This body joins a robot's thumb to its palm: it swings 95° and houses the worm drive that bends the thumb. Datum is the wheel's axis; x runs along the worm, 9.5 mm above it, and the swing axis is the worm's.

- Wheel: 14.2 × 4 mm, its axle in two bushes 6 mm outside. A glued grease cap, 7.3 to 8.5 mm from the axis, closes the housing round it from 1.2 mm below the axis downward.
- Worm: 7 mm across; a 4 mm bush from x = 2.5 to 4, 8 mm bearings from -6.5 to -12.5, then a motor nose M9 × 0.5, 3 mm long.
- Swing: a 12 × 18 × 4 bearing from -8.8, then a gear to -15.5 with a 12 mm bore and flats 11 mm apart; a 4 mm pin from 4.4, with a fixed plate at 8.8.
- Two 3 mm link studs at (3.8, -4.3), one per side; the links run 4.9 mm from the middle.

Bending peaks at 1.8 Nm, swing at 1 Nm. Dry, indoors; 12,000 yearly.

Two crossing bores, a wheel pocket and a journal in one small body suit die-cast A380, with a slide for the worm's tunnel. The journal, its shoulder, the worm's seats and the pivot bore are finished in one holding, because the worm and the swing share one axis.

The journal is hollow, and the motor screws into it. Between the M9 thread and the 12 mm outside there is 1.5 mm of wall, and 1.0 mm at the gear's flats.

The shoulder is 13.8 mm across and stands 0.3 mm proud of its flange, so it touches only the bearing's inner ring. At the other end the bore is stepped: 4.00 mm for the worm's bush, then 3.98 mm to grip the pivot pin.

The wheel's pocket opens downward for assembly. Its side walls are 2.5 mm thick to hold the axle's bushes and the link studs, and end 4.8 mm from the middle, 0.1 mm short of the links.

The model, in CadQuery:

```python
"""Thumb base."""

import math
import cadquery as cq

DRAFT = 1  # degrees, on die-cast and moulded walls
PRESS = 0.02  # a hole is this much under what is pressed into it
SEAT = 0.006  # the journal is this much over its bearing's bore, and the ring is also set with retaining compound
MODULE = 0.5
WHEEL_TEETH = 25
WHEEL_SHIFT = 0.5
WORM_PITCH_D = 6
WORM_Z = (MODULE * WHEEL_TEETH + WORM_PITCH_D) / 2 + MODULE * WHEEL_SHIFT
WORM_TIP = 2.4
WORM_SHOULDER = -6.5
WORM_ROOM = 7.3
TIP_BUSH = (2, 4, 1.5)
TIP_FLANGE = (5, 0.45)
TIP_BUSH_AT = WORM_TIP + 0.1
THRUST_BEARING, TAIL_BUSH = (4, 8, 3.5), (4, 8, 2.5)  # F4-8M takes the thrust of a grasp
WORM_TAIL, WORM_SEAT = WORM_SHOULDER - THRUST_BEARING[2] - TAIL_BUSH[2], WORM_SHOULDER + 0.3
WHEEL_ROOM = (7.3, 2.3)
AXLE_MIDDLE = (5, 2)
NEAR_BUSH = (AXLE_MIDDLE[0], 6, 2.5)
MOTOR_NOSE = 3
MOTOR_THREAD, MOTOR_PITCH = 9, 0.5
MOTOR_FACE = WORM_TAIL - MOTOR_NOSE
HOUSING_R = 8.5
HOUSING_HALF = 4.8
NOSE_TOP = 14.8
BARREL_HALF = 5.8
BARREL_FRONT = -5.1
CAP_EDGE = -1.2
THUMB_STARTS = (1.7, 5.5)  # the link studs' place, in the frame of the thumb's first segment
STUD_D = 3
THUMB_ANGLE = 121.4
PIVOT_BEARING = (4, 7, 2.5)
SWING_BEARING = (12, 18, 4)
SHOULDER_D, SHOULDER_PROUD, BASE_FLANGE, JOURNAL_FLATS = 13.8, 0.3, (14.6, 1.2), 11  # the base's shoulder and the gear's hub touch only the 6701's inner ring
BASE_TOP = 7.3
BASE_SHOULDER = -8.8
SWING_GEAR = MOTOR_FACE
GEARBOX_ROOF = BASE_SHOULDER - SWING_BEARING[2]
TOP = WORM_Z + BARREL_HALF


def tan(degrees):
    return math.tan(math.radians(degrees))


def side_plate(points, half):
    """A side outline (x, z), extruded to both sides."""
    return cq.Workplane("XZ").polyline(points).close().extrude(half, both=True)


def wedge(body, half):
    """The body cut to `half` on each side at z = 0, and narrower above by the draft."""
    low, high = half + 40 * tan(DRAFT), half - 40 * tan(DRAFT)
    across = cq.Workplane("YZ").polyline([(low, -40), (high, 40), (-high, 40), (-low, -40)]).close().extrude(40, both=True)
    return body.intersect(across)


def spun(profile):
    """The profile (x, radius) revolved about the worm's axis."""
    return cq.Workplane("XY", origin=(0, 0, WORM_Z)).polyline(profile).close().revolve(360, (0, 0, 0), (1, 0, 0))


def wheel_pocket(deep=12):
    r, half = WHEEL_ROOM
    flank = [(HOUSING_R + 0.6, -deep), (HOUSING_R + 0.1, CAP_EDGE), (r - CAP_EDGE * tan(DRAFT), CAP_EDGE), (r - r * tan(DRAFT), r)]
    body = side_plate([*flank, *((-x, z) for x, z in flank[::-1])], half + 5)
    return wedge(body.edges("|Y and >Z").fillet(r - 0.3), half)


def worm_room():
    """The room round the worm."""
    r, tip = WORM_ROOM / 2, TIP_BUSH_AT + TIP_FLANGE[1]
    room = spun([(WORM_SEAT, 0), (WORM_SEAT, r + (tip - WORM_SEAT) * tan(DRAFT / 2)), (tip, r), (tip, 0)])
    return room.faces(">X").edges().fillet(0.5)


def wheel_case():
    """The round case of the worm wheel, drafted both ways from its axis."""
    edge = HOUSING_HALF - 40 * tan(DRAFT)
    across = (
        cq.Workplane("YZ")
        .polyline([(HOUSING_HALF, 0), (edge, 40), (-edge, 40), (-HOUSING_HALF, 0), (-edge, -40), (edge, -40)])
        .close()
        .extrude(40, both=True)
    )
    side = cq.Plane(origin=(0, 0, 0), xDir=(-1, 0, 0), normal=(0, 1, 0))
    return cq.Workplane(side).circle(HOUSING_R).extrude(HOUSING_HALF + 5, both=True).intersect(across)


def barrel(end):
    """What holds the front of the worm's bearings; the journal holds the rest."""
    high = BARREL_HALF - TOP * tan(DRAFT)
    body = (
        cq.Workplane("YZ", origin=(end, 0, 0))
        .polyline([(-BARREL_HALF, 0), (BARREL_HALF, 0), (high, TOP), (-high, TOP)])
        .close()
        .extrude(BARREL_FRONT + 1 - end)
        .edges("|X and >Z")
        .fillet(5)
    )
    front = [(end - 2, -2), (BARREL_FRONT, -2), (BARREL_FRONT, 0), (BARREL_FRONT - TOP * tan(DRAFT), TOP + 1), (end - 2, TOP + 1)]
    return body.intersect(side_plate(front, 8))


def nose():
    """The block round the pivot's pin."""
    across = (
        cq.Workplane("YZ", origin=(-10, 0, 0))
        .polyline([(6, -1), (6, WORM_Z + 2), (2.2, NOSE_TOP - 0.3), (-2.2, NOSE_TOP - 0.3), (-6, WORM_Z + 2), (-6, -1)])
        .close()
        .extrude(20)
        .edges("|X")
        .edges("not <Z")
        .fillet(3)
    )
    side = [(BARREL_FRONT - 1, 0), (BASE_TOP + 0.12, 0), (BASE_TOP - 0.14, TOP), (BARREL_FRONT - 1, TOP)]
    return wedge(side_plate(side, HOUSING_HALF + 5), HOUSING_HALF).intersect(across)


def base_flange():
    """A round flange under the barrel, and the shoulder and journal that are machined on it."""
    (across, thick), face, journal = BASE_FLANGE, BASE_SHOULDER + SHOULDER_PROUD, (SWING_BEARING[0] + SEAT) / 2
    return spun([
        (face + thick, 0),
        (face + thick, across / 2 + 0.1),
        (face, across / 2),
        (face, SHOULDER_D / 2),
        (BASE_SHOULDER, SHOULDER_D / 2),
        (BASE_SHOULDER, journal),
        (SWING_GEAR, journal),
        (SWING_GEAR, 0),
    ])


def seat_across(x, z, size):
    """A reamed hole right across, with a lead-in at both ends."""
    r, half = size / 2, HOUSING_HALF
    return (
        cq.Workplane("XY", origin=(x, 0, z))
        .polyline([(0, -half - 0.5), (r + 0.7, -half - 0.5), (r, -half + 0.2), (r, half - 0.2), (r + 0.7, half + 0.5), (0, half + 0.5)])
        .close()
        .revolve(360, (0, 0, 0), (0, 1, 0))
    )


def bent(point, degrees):
    """A point of a segment, seen from the segment before."""
    r, angle = math.hypot(*point), math.atan2(point[1], point[0]) - math.radians(degrees)
    return r * math.cos(angle), r * math.sin(angle)


def worm_bores():
    """The seat of the worm's bearings, and the motor's thread behind it."""
    seat, core = TAIL_BUSH[1] / 2, (MOTOR_THREAD - MOTOR_PITCH) / 2
    thread_end = MOTOR_FACE + MOTOR_NOSE + 0.2
    core_end = thread_end + 2 * MOTOR_PITCH  # room for the tap's lead
    return spun([
        (MOTOR_FACE - 0.5, 0),
        (MOTOR_FACE - 0.5, MOTOR_THREAD / 2),
        (thread_end, MOTOR_THREAD / 2),
        (thread_end, core),
        (core_end, core),
        (core_end + (core - seat) * tan(31), seat),
        (WORM_SEAT, seat),
        (WORM_SEAT, 0),
    ])


def pivot_bores():
    """The worm's bush sits behind the pivot pin's tighter bore."""
    bush, pin = TIP_BUSH[1] / 2, (PIVOT_BEARING[0] - PRESS) / 2
    start, floor, end = TIP_BUSH_AT - 0.5, TIP_BUSH_AT + TIP_BUSH[2] + 0.2, BASE_TOP + 0.7
    return spun([(start, 0), (start, bush), (floor, bush), (floor, pin), (end, pin), (end, 0)])


def thumb_base_casting():
    return (
        wheel_case()
        .union(barrel(BASE_SHOULDER + SHOULDER_PROUD))
        .union(base_flange())
        .union(nose())
        .cut(wheel_pocket())
        .cut(worm_room())
    )


def make_thumb_base():
    stud = bent(THUMB_STARTS, THUMB_ANGLE)
    flat = JOURNAL_FLATS / 2
    flats = (
        cq.Workplane("YZ", origin=(SWING_GEAR, 0, WORM_Z))
        .pushPoints([(side * (flat + 9) / 2, 0) for side in (1, -1)])
        .rect(9 - flat, 18)
        .extrude(GEARBOX_ROOF - SWING_GEAR)
    )
    return (
        thumb_base_casting()
        .cut(seat_across(0, 0, NEAR_BUSH[1]))
        .cut(seat_across(*stud, STUD_D))
        .cut(worm_bores())
        .cut(pivot_bores())
        .cut(flats)
    )


result = make_thumb_base()
```
